Base of an upright linear axis that lifts a welding torch: 160 mm stroke, 10 kg moving, 1440 N of rated screw thrust. A horizontal slide carries it, so weight counts. Heights run up from the lower bearing block's outer face, widths from the screw's axis.

- Two 15 mm rails, 96 apart: M4 every 60 from 15 to 315.
- Bearing blocks 58 wide, square to the rails: M5 at ±22, heights 10 and 256.
- Motor plate 96 wide, from 330 to 346: M6 at ±39, height 338.
- Behind, the slide: M6 threads at ±18, heights 155.5 and 304.5, and 6 mm dowels at the same heights, the lower at +6 and the upper at -6. Heads must clear a nut housing 10 above the rail seat.
- Two switches at +76: M3 at ±8 from heights 30 and 322.
- Cable bracket: M4 at ±10, height 324.
- Sheet guards close both sides, 85 out, and the lower end: M4 at 7.5 behind the rail seat, at heights 70 and 276 on the sides and at ±64 on the end.

Spatter falls around it. 12 a year.

The slide behind has to carry this base, so I mill it from 6061-T6: 348 x 170 x 15 mm weighs 2.4 kg, where steel would weigh 7.

Alignment is cut in, not adjusted. Two ribs 3 mm high stand between the rails. Each rail bears on a rib's outer flank, and the bearing blocks fit between the inner flanks with 0.03 mm a side. Two small lugs centre the motor plate in the same way. Seats, ribs and lugs are milled in one set-up, so rails and screw come out parallel.

The four M6 screws to the slide go in from the front. Their counterbores are 6.5 deep, so the 6 mm heads lie below the surface and the nut housing passes over them, with 8.5 mm of metal left underneath. The lower dowel enters a round 6.02 mm hole, the upper one a slot 6.02 wide and 7 long, with its length along the height. Two round holes would leave only 0.008 to 0.016 mm of play on 6 m6 dowels, and over 149.5 mm milling can miss by more, so the base might not go on. Rails, blocks, switches and cable bracket screw into through threads. The guards get blind M4 threads in the edges. Anodising protects the surface.

CAD program (FreeCAD, mm):

```python
"""Z base, lying on its back: heights run along X, widths along Y, and the rails sit at z = 0. The Y saddle is the slide behind it."""

import FreeCAD as App
import Part
from FreeCAD import Vector

LEFT = (-1, 0, 0)
UP = (0, 0, 1)
BOTH = (-1, 1)
PITCH = {3: 0.5, 4: 0.7, 5: 0.8, 6: 1, 8: 1.25, 10: 1.5, 12: 1.75, 16: 2}
CLEAR = {3: 3.4, 4: 4.5, 5: 5.5, 6: 6.6, 8: 9, 10: 11}
TAP_DRILL = {3: 2.5, 4: 3.3, 5: 4.2, 6: 5, 8: 6.8, 10: 8.5, 12: 10.2, 16: 14}
SINK = {3: 6.5, 4: 7.8, 5: 9.5, 6: 11, 8: 14, 10: 18}
PIN_SLIP = 6.02
PIN_SLOT_LENGTH = 7  # the upper dowel has a slot, so that the distance between the dowels may stray
SMALL = dict(
    rail=(15, 15), gauge=96,
    saddle=130, half=85, wide=82, wing=15, wing_m=6, wing_holes=(-18, 18),
    nut=(28, 42), idle=20, fixed=24, end_half=29, end_y=22, buffer=(20, 28, 6), crush=4,
    motor_plate=(16, 48), sensor_y=76,
    rail_screw=(4, 16, 5.3), fixed_screw=(5, 50, 9), plate_screw=(6, 50, 24))
LARGE = dict(top=94)
RAIL_PITCH = 60
BASE_END = 2
RIB, RIB_PLAY, RIB_SHORT, LUG = 3, 0.03, 20, 8  # two ribs on a base: the rails bear on their outer flanks, the bearing blocks fit between them
WING_PIN_X = 6
GUARD_SCREW_IN, GUARD_SCREW_Z, END_GUARD_SCREWS = 70, -7.5, (-64, 64)
SENSOR_SCREWS = (-8, 8)
SWITCH_LEAD = 4  # a limit switch trips so far before the buffer
OVERTRAVEL = 5  # from each end of the working stroke to the buffer; the limit switch trips on the way


def unit(size, stroke, thick):
    """Where the parts of a linear unit lie along its base."""
    start, travel = size["idle"] + size["buffer"][2], stroke + 2 * OVERTRAVEL
    fixed = start + travel + size["nut"][1] + size["buffer"][2]
    plate_at = start + travel + size["saddle"] + size["crush"]
    face = plate_at + size["motor_plate"][0]
    rail = plate_at - 6
    count = int((rail - 20) // RAIL_PITCH) + 1
    first = (plate_at - (count - 1) * RAIL_PITCH) / 2
    return dict(size=size, thick=thick, fixed=fixed, plate=plate_at, face=face,
                rail_holes=[first + k * RAIL_PITCH for k in range(count)],
                sensor_y=size["sensor_y"], sensors=(start + SWITCH_LEAD, start + travel + size["saddle"] - SWITCH_LEAD))


Z_UNIT = unit(SMALL, 160, 15)
BED_TOP = 1346
TABLE = 15
TABLE_TOP = BED_TOP + LARGE["top"] + TABLE
Y_LEVEL = TABLE_TOP + SMALL["half"]
Z_START = 1310


def block(xs, ys, zs):
    """A box between two values on each axis."""
    return Part.makeBox(abs(xs[1] - xs[0]), abs(ys[1] - ys[0]), abs(zs[1] - zs[0]),
                        Vector(min(xs), min(ys), min(zs)))


def either(half):
    return -half, half


def holes(points, way, d, depth):
    """Holes into a face that looks along way."""
    return [Part.makeCylinder(d / 2, depth, Vector(*p), Vector(*way) * -1) for p in points]


def counterbored(points, way, m, depth, sink):
    return holes(points, way, CLEAR[m], depth) + holes(points, way, SINK[m], sink)


def blind_tapped(points, way, m, depth):
    """A thread, and three pitches of drilled hole under it."""
    return holes(points, way, m, depth) + holes(points, way, TAP_DRILL[m], depth + 3 * PITCH[m])


def slots(points, length, width, depth):
    """Slots along X, down from the points."""
    x, r = length / 2, width / 2
    outline = Part.Wire([
        Part.LineSegment(Vector(-x, -r, -depth), Vector(x, -r, -depth)).toShape(),
        Part.Arc(Vector(x, -r, -depth), Vector(x + r, 0, -depth), Vector(x, r, -depth)).toShape(),
        Part.LineSegment(Vector(x, r, -depth), Vector(-x, r, -depth)).toShape(),
        Part.Arc(Vector(-x, r, -depth), Vector(-x - r, 0, -depth), Vector(-x, -r, -depth)).toShape(),
    ])
    slot = Part.Face(outline).extrude(Vector(0, 0, depth))
    return [slot.translated(Vector(*p)) for p in points]


def along(xs, y, z):
    return [(x, y, z) for x in xs]


def grid(xs, ys, z):
    return [(x, y, z) for x in xs for y in ys]


def rail_points(u, z):
    return grid(u["rail_holes"], either(u["size"]["gauge"] / 2), z)


def wing_points(a, z):
    return grid(a["wing_holes"], either(a["wide"] - a["wing"] / 2), z)


def wing_pins(a, z):
    return [(s * WING_PIN_X, s * (a["wide"] - a["wing"] / 2), z) for s in BOTH]


def sensor_points(u, z):
    return along([x + k for x in u["sensors"] for k in SENSOR_SCREWS], u["sensor_y"], z)


def base_holes(u):
    a, thick = u["size"], u["thick"]
    return (holes(rail_points(u, 0), UP, a["rail_screw"][0], thick)
            + holes(grid((a["idle"] / 2, u["fixed"] + a["fixed"] / 2), either(a["end_y"]), 0), UP, a["fixed_screw"][0], thick)
            + holes(grid([u["plate"] + a["motor_plate"][0] / 2], either(a["motor_plate"][1] - 9), 0), UP, a["plate_screw"][0], thick)
            + holes(sensor_points(u, 0), UP, 3, thick))


def base_plate(u, half):
    """Seats, ribs and the lugs that locate the motor plate are cut in one set-up."""
    a, thick = u["size"], u["thick"]
    plate = block((-BASE_END, u["face"]), either(half), (-thick, 0))
    corners = [e for e in plate.Edges if abs(e.CenterOfMass.z + thick / 2) < 1e-6]
    plate = plate.makeFillet(3, corners)
    lug = a["motor_plate"][1] + RIB_PLAY
    raised = []
    for s in BOTH:
        raised.append(block((-BASE_END, u["plate"] - RIB_SHORT),
                            (s * (a["end_half"] + RIB_PLAY), s * (a["gauge"] - a["rail"][0]) / 2), (0, RIB)))
        raised.append(block((u["plate"], u["face"]), (s * lug, s * (lug + LUG)), (0, RIB)))
    return plate.multiFuse(raised).removeSplitter().cut(base_holes(u))


def side_guard_points(u, y):
    return along((GUARD_SCREW_IN, u["face"] - GUARD_SCREW_IN), y, GUARD_SCREW_Z)


def end_guard_points(x):
    return grid([x], END_GUARD_SCREWS, GUARD_SCREW_Z)


def guard_holes(u, sides):
    drilled = blind_tapped(end_guard_points(-BASE_END), LEFT, 4, 10)
    for s in sides:
        drilled += blind_tapped(side_guard_points(u, s * u["size"]["half"]), (0, s, 0), 4, 10)
    return drilled


Y_BRACKET = dict(screws=(-10, 10), u=324)


def on_z_base(points):
    """Where points of the Y saddle's wings lie on the Z base."""
    return [(Y_LEVEL - Z_START + y, -x, z) for x, y, z in points]


base = base_plate(Z_UNIT, SMALL["half"])
cutters = counterbored(on_z_base(wing_points(SMALL, 0)), UP, SMALL["wing_m"], Z_UNIT["thick"], 6.5)
lower_pin, upper_pin = on_z_base(wing_pins(SMALL, 0))
cutters += holes([lower_pin], UP, PIN_SLIP, Z_UNIT["thick"])
cutters += slots([upper_pin], PIN_SLOT_LENGTH - PIN_SLIP, PIN_SLIP, Z_UNIT["thick"])
cutters += guard_holes(Z_UNIT, BOTH)
cutters += holes(grid([Y_BRACKET["u"]], Y_BRACKET["screws"], 0), UP, 4, Z_UNIT["thick"])

result = base.cut(cutters).removeSplitter()
Part.show(result)
```
